This piece joins the top of a robot's lift tube to the drum that carries both arms. Datum: tube axis, tube's upper end z = 0.

- Tube: 150 mm outside. Its bore is 144 mm for the first 13 mm down. Six countersunk M4 holes, every 60° from the x axis, lie at z = -6.
- Drum floor above: a recess 150 mm across, its face at z = +5. Four M6 screws come down at (±44, ±44) and reach 15 mm below that face.
- Two motors hang down into the tube, along the y axis. They stay within 23 mm of that axis, and their outermost corners reach a radius of 65.6 mm. Cables pass there too, and two suction tubes, 4 mm across, run straight down at (±64.5, 0).
- Worst cases, from the end stops: 200 N m of torque, 230 N m of tipping.
- The tube must come off without disturbing the drum's inside.
- Volume: 200 a year.

The tube has to come off on its own, so the two joints are separate: the drum's screws thread into the ring from above, and the tube's screws from outside.

The ring is turned from thick-walled 6061-T6 tube, so both centring diameters run true. A spigot of 143.9 mm, 12 mm high, slips into the tube. A 5 mm flange of 150 mm sits on the tube's end and centres in the drum's recess.

The motors and the suction tubes decide the opening. At 134 mm across, it clears the motors' corners by 1.4 mm and the tubes by 0.5 mm, and leaves a 4.9 mm wall for the six M4 threads. That wall is too thin for M6, so four lugs reach inward at (±44, ±44), away from the motors. They are as high as the ring, 17 mm, and take the screws' full 15 mm. Two of the M4 threads open right beside the suction tubes, so the M4 screws may be 8 mm long at most, which ends them flush with the opening.

At 200 N m each M4 carries 200 / 0.072 / 6 = 460 N. Tipping loads the worst of them more, with up to 2 x 230 / (6 x 0.072) = 1.1 kN along the tube; over the thread's 8.8 mm² that is 120 MPa of shear, which a steel screw bears. Tipping pulls each M6 with 230 / (2 x 0.088) = 1.3 kN.

CAD program (FreeCAD, mm):

```python
"""Tube head. Here z = 0 is the spigot's lower end, 12 mm below the tube's upper end."""

import math
import FreeCAD as App
import Part
from FreeCAD import Vector

TUBE_D = 150
TUBE_WALL = 3
TUBE_SCREWS = 6
END_FLANGE = 5
END_H = 17
END_BORE = 134
TUBE_SCREW_IN = 6
CORNERS = [(1, 1), (-1, 1), (-1, -1), (1, -1)]
FLOOR_SCREWS = [(a * 44, b * 44) for a, b in CORNERS]
FIT = 0.04
WIDE_FIT = 0.12


def polar(r, angle, z=0):
    return Vector(r * math.cos(angle), r * math.sin(angle), z)


def above(points, z):
    return [(Vector(x, y, z), Vector(0, 0, -1)) for x, y in points]


def around(d, z, count):
    angles = [2 * math.pi * k / count for k in range(count)]
    return [(polar(d / 2, angle, z), polar(-1, angle)) for angle in angles]


def drill(shape, places, d, depth):
    return shape.cut([Part.makeCylinder(d / 2, depth, start, way) for start, way in places])


def lathe(profile):
    """A solid of revolution about z from (diameter, z, chamfer) corners."""
    points = [Vector(d / 2, 0, z) for d, z in chamfered(profile)]
    section = Part.Face(Part.makePolygon(points + points[:1]))
    return section.revolve(Vector(0, 0, 0), Vector(0, 0, 1), 360)


def chamfered(profile):
    corners = []
    for k, (d, z, *size) in enumerate(profile):
        for other in (profile[k - 1], profile[(k + 1) % len(profile)]) if size else ():
            step = size[0] / math.hypot((other[0] - d) / 2, other[1] - z)
            corners.append((d + (other[0] - d) * step, z + (other[1] - z) * step))
        if not size:
            corners.append((d, z))
    return corners


def window_face(bore_r, bosses, boss_r, round_r):
    """The bore less the screw bosses, with its outward corners rounded."""
    edges = []
    for x, y in bosses:
        boss = Vector(x, y, 0)
        reach = boss.Length
        angle = math.atan2(y, x)
        # The rounding's centre lies round_r inside both the bore and the boss's edge
        near, far = bore_r - round_r, boss_r + round_r
        turn = math.acos((near**2 + reach**2 - far**2) / (2 * near * reach))
        ends = []
        for side in (-1, 1):
            centre = polar(near, angle + side * turn)
            on_bore = polar(bore_r, angle + side * turn)
            on_boss = boss + (centre - boss) * (boss_r / far)
            middle = centre + ((on_bore - centre) + (on_boss - centre)).normalize() * round_r
            ends.append((on_bore, middle, on_boss))
        (bore_1, middle_1, boss_1), (bore_2, middle_2, boss_2) = ends
        quarter = 2 * math.pi / len(bosses)
        edges += [
            Part.Arc(bore_1, middle_1, boss_1).toShape(),
            Part.Arc(boss_1, polar(reach - boss_r, angle), boss_2).toShape(),
            Part.Arc(boss_2, middle_2, bore_2).toShape(),
            Part.Arc(bore_2, polar(bore_r, angle + quarter / 2), polar(bore_r, angle + quarter - turn)).toShape(),
        ]
    return Part.Face(Part.Wire(edges))


TUBE_BORE = TUBE_D - 2 * TUBE_WALL
TUBE_HEAD_PROFILE = [(0, 0), (TUBE_BORE - WIDE_FIT, 0, 1), (TUBE_BORE - WIDE_FIT, END_H - END_FLANGE), (TUBE_D - FIT, END_H - END_FLANGE), (TUBE_D - FIT, END_H, 0.3), (0, END_H)]

head = lathe(TUBE_HEAD_PROFILE)
window = window_face(END_BORE / 2, FLOOR_SCREWS, 7, 6.5)
head = head.cut(window.extrude(Vector(0, 0, END_H)))
head = drill(head, above(FLOOR_SCREWS, END_H), 6, END_H)
head = drill(head, around(TUBE_BORE, END_H - END_FLANGE - TUBE_SCREW_IN, TUBE_SCREWS), 4, 8)

result = head.removeSplitter()
Part.show(result)
```
